The fixed neck of a life-size robotic bustard. A spindle turns inside it and carries the head. Datum: the spindle's axis at the neck's root, z up the neck, x forward, in mm.

- Outside: a hen's neck, about 57 × 50 at z 0 and 26 across at z 133.
- Spindle: 11 diameter, with shoulders at z 4 and 109 for two 10 × 15 × 4 bearings that sit beyond them. It is aluminium and stays 105 between shoulders.
- The head's collar, 19 diameter, turns inside the neck above z 113.
- Servo mount below z 0: M3 screws from beneath at x -5, y ±15.5.
- A rear cover, held by one M2 screw at z 102, must open the upper neck to reach the collar's set screw at z 122.
- Peck: 5 N sideways at z 173.
- Painted; sun heats it some 45 °C above the workshop. Ten a year.

The peck loads the upper bearing with 5 × 171 / 109 = 7.8 N and the lower with 2.8 N, so strength is no concern; alignment and heat are. I sinter the neck upright in PA12, hollow with walls of 1.8 mm up to z 71 and at least 2.6 mm above, and bore both bearing seats to 14.94 mm afterwards, since a sintered bore isn't true enough for a press fit. Seats sintered at that finished size would leave nothing to bore, and one that came out large would hold its ring loosely. So the program draws both seats at 14.2 mm for sintering, which leaves 0.37 mm a side for the tool. Their 0.4 mm lead-ins are cut after boring.

Over 109 mm and 45 °C, nylon grows about 0.4 mm more than the aluminium spindle. The upper bearing sits on a fixed shoulder, and the lower seat is 4.6 mm deep for a 4 mm ring, so that ring can shift by 0.6 mm without being squeezed.

Above z 75 the rear is cut away behind x -3 for the cover, while a thick ring round the upper bearing stays whole and takes the cover's M2 insert. The bore above it is 20.8 mm, 0.9 mm clear of the head's collar all round. Two M3 inserts in the foot take the servo mount.

CAD program (CadQuery, mm):

```python
"""Neck."""

import math
import cadquery as cq

SIDES = (-1, 1)  # right, left
INSERT_D = 4
WALL = 1.8
NECK_L = 133
NECK_COVER_X, NECK_COVER_Z = -3, 75
NECK_BORE = 20.8
NECK_FOOT = 8
BULKHEAD_Z = 96
COVER_SCREW_Z = 102
BEARING_D = 15
BEARING_W = 4
UPPER_BEARING_Z = 109
BEARING_SEAT, BEARING_FLOAT = BEARING_D - 0.06, 0.6  # the lower ring has room to shift when the neck grows in the sun
SEAT_STOCK = 0.37  # a side, left for boring the sintered seats to BEARING_SEAT
SPIGOT_X = -5
MOUNT_SCREWS = [(SPIGOT_X, y * 15.5) for y in SIDES]


def level(rows):
    """Sections square to z, given as (z, front, rear, ...)."""
    return [(front, z, rear, z, *rest) for z, front, rear, *rest in rows]


NECK_ROWS = [
    (0, 26, -31, 25, 2.2, 2.2, 0.5), (12, 22, -25, 22, 2.2, 2.2, 0.5), (24, 19, -22, 19, 2.1, 2.1, 0.5), (40, 17, -20, 17, 2.1, 2.1, 0.5),
    (58, 16, -17, 15, 2.1, 2.1, 0.5), (78, 15, -15, 14, 2.1, 2.1, 0.5), (104, 15, -15, 14, 2.1, 2.1, 0.5), (124, 13, -14, 13, 2, 2, 0.5), (NECK_L, 13, -13, 13, 2, 2, 0.5)]
NECK_STEP = 14
RUFF_FEATHERS = [(38, 56, 2, -66, 16, 6, 0, 9)]
FEATHER_T = 3.6


def running(gaps):
    """The distance from the start to each point, given the gaps between them."""
    run = [0]
    for gap in gaps:
        run.append(run[-1] + gap)
    return run


def gap_at(run, s):
    """The index of the gap in which the distance s falls."""
    return min(sum(r <= s for r in run) - 1, len(run) - 2)


def faired(rows, step):
    """Sections at even steps, on curves that pass through the given ones and never overshoot them."""
    gaps = [math.dist(a[:5], b[:5]) for a, b in zip(rows, rows[1:])]
    run = running(gaps)
    rates = [[(v - u) / h for u, v in zip(a, b)] for a, b, h in zip(rows, rows[1:], gaps)]
    slopes = [rates[0], *([2 * p * q / (p + q) if p * q > 0 else 0 for p, q in zip(a, b)] for a, b in zip(rates, rates[1:])), rates[-1]]
    out, count = [], round(run[-1] / step)
    for i in range(count + 1):
        s = run[-1] * i / count
        k = gap_at(run, s)
        t, h = (s - run[k]) / gaps[k], gaps[k]
        out.append([(1 + 2 * t) * (1 - t) ** 2 * a + t * (1 - t) ** 2 * h * p + t * t * (3 - 2 * t) * b + t * t * (t - 1) * h * q
                    for a, b, p, q in zip(rows[k], rows[k + 1], slopes[k], slopes[k + 1])])
    return out


def girth(row, turn):
    """The point of a section at an angle from its widest line on the left, over the back."""
    a, b = cq.Vector(row[0], 0, row[1]), cq.Vector(row[2], 0, row[3])
    mid, c, s = a + (b - a) * row[7], math.cos(math.radians(turn)), math.sin(math.radians(turn))
    power, pole = (2 / row[6], b) if s > 0 else (2 / row[5], a)
    return mid + (pole - mid) * round(abs(s), 12) ** power + cq.Vector(0, math.copysign(row[4] * round(abs(c), 12) ** power, c), 0)


def outline(row):
    edges, up = [], cq.Vector(row[2] - row[0], 0, row[3] - row[1]).normalized()
    for way in (1, -1):
        fine = [girth(row, way * k) for k in range(0, 181, 2)]
        run = running([(b - a).Length for a, b in zip(fine, fine[1:])])
        spots = [(gap_at(run, s), s) for s in (run[-1] * k / 10 for k in range(1, 10))]
        points = [fine[0], *(fine[i] + (fine[i + 1] - fine[i]) * ((s - run[i]) / (run[i + 1] - run[i])) for i, s in spots), fine[-1]]
        tangents = [up * (w * run[-1] / 10) for w in (way, -way)]
        edges.append(cq.Edge.makeSpline(points, tangents=tangents, parameters=list(range(11)), scale=False))
    return cq.Wire.assembleEdges(edges)


def sunk(rows, depth):
    """The sections of the surface that lies depth under the skin."""
    out = []
    for k, row in enumerate(rows):
        before, after = rows[max(k - 1, 0)], rows[min(k + 1, len(rows) - 1)]
        high = math.dist(row[:2], row[2:4])
        ux, uz = (row[2] - row[0]) / high, (row[3] - row[1]) / high
        moves = [(after[i] - before[i], after[i + 1] - before[i + 1]) for i in (0, 2)]
        ahead = [abs(dx * uz - dz * ux) for dx, dz in moves]
        low, top = (depth * min(math.hypot(*m) / d, 4) for m, d in zip(moves, ahead))
        side = depth * min(math.hypot(1, 2 * (after[4] - before[4]) / sum(ahead)), 4)
        if high - low - top > 8 and row[4] - side > 4:
            mid = min(max((row[7] * high - low) / (high - low - top), 0.15), 0.85)
            out.append([row[0] + ux * low, row[1] + uz * low, row[2] - ux * top, row[3] - uz * top, row[4] - side, row[5], row[6], mid])
    return out


def skin(rows, step, depth=0):
    """The smooth solid through the sections, or the one that lies depth under it."""
    sections = faired(rows, step)
    solid = cq.Solid.makeLoft([outline(row) for row in (sunk(sections, depth) if depth else sections)])
    return cq.Workplane(obj=solid)


def on_skin(rows, z, turn, depth=0):
    """The plane that touches a skin of level sections: its x toward the head, its z outward."""
    fine = faired(rows, 1)
    k = min(range(2, len(fine) - 2), key=lambda i: abs(fine[i][1] - z))
    along = girth(fine[k + 2], turn) - girth(fine[k - 2], turn)
    out = (girth(fine[k], turn + 2) - girth(fine[k], turn - 2)).cross(along).normalized()
    return cq.Plane(girth(fine[k], turn) - out * depth, along, out)


def feather(length, width):
    """A pointed blade along x, lens-shaped in outline and flat."""
    return (
        cq.Workplane("XY")
        .moveTo(-length / 2, 0)
        .threePointArc((0, width / 2), (length / 2, 0))
        .threePointArc((0, -width / 2), (-length / 2, 0))
        .close()
        .extrude(-FEATHER_T)
        .edges("|Z")
        .fillet(1)
    )


def plumage(rows, tracts, sides=SIDES):
    """Feathers that lie like shingles: the root sunk in the skin, the tip standing off it."""
    out = []
    for first, last, count, below, length, width, droop, lift in tracts:
        blade = feather(length, width).val()
        for z in (first + (last - first) * k / max(count - 1, 1) for k in range(count)):
            for side in sides:
                place = cq.Location(on_skin(rows, z, -below if side > 0 else 180 + below, -0.3))
                swing = cq.Location((0, 0, 0), (0, 0, 1), -side * droop)
                tilt = cq.Location((0, 0, 0), (0, 1, 0), lift)
                out.append(blade.moved(place * swing * tilt))
    return out


rows, bore, shoulder = level(NECK_ROWS), NECK_BORE / 2, BEARING_D / 2 - 0.8

neck = skin(rows, NECK_STEP)
for blade in plumage(rows, RUFF_FEATHERS):
    neck = neck.union(cq.Workplane(obj=blade))

cavity = skin(rows, NECK_STEP, WALL).intersect(
    cq.Workplane("XY", origin=(0, 0, NECK_FOOT))
    .box(800, 800, NECK_COVER_Z - 4 - NECK_FOOT, centered=(True, True, False))
)
neck = neck.cut(cavity)

# opening for the cover
opening = (
    cq.Workplane("XY", origin=(NECK_COVER_X - 400, 0, NECK_COVER_Z))
    .box(400, 800, 400, centered=(False, True, False))
    .cut(cq.Workplane("XY").circle(bore).extrude(NECK_L))
)
neck = neck.cut(opening)

# bores, with the two bearing seats as sintered; their 0.4 mm lead-ins are cut after boring
seat, low, top = BEARING_SEAT / 2 - SEAT_STOCK, BEARING_W + BEARING_FLOAT, UPPER_BEARING_Z + BEARING_W
bores = (
    cq.Workplane("XZ")
    .polyline([
        (0, 0), (seat, 0), (seat, low), (shoulder, low), (shoulder, NECK_FOOT + 1), (bore, NECK_FOOT + 1), (bore, BULKHEAD_Z - 3.7),
        (shoulder, BULKHEAD_Z), (shoulder, UPPER_BEARING_Z), (seat, UPPER_BEARING_Z), (seat, top), (bore, top), (bore, NECK_L), (0, NECK_L)])
    .close()
    .revolve(360, (0, 0, 0), (0, 1, 0))
)
neck = neck.cut(bores)

slot = (
    cq.Workplane("XY", origin=(-bore - 1, 0, BULKHEAD_Z - 5))
    .box(NECK_COVER_X + bore + 1, NECK_BORE + 2, 3, centered=(False, True, False))
)
inserts = cq.Workplane("XY").pushPoints(MOUNT_SCREWS).circle(INSERT_D / 2).extrude(6)
cover_screw = cq.Workplane("YZ", origin=(-bore, 0, COVER_SCREW_Z)).circle(3 / 2).extrude(4)

result = neck.cut(slot).cut(inserts).cut(cover_screw)
```
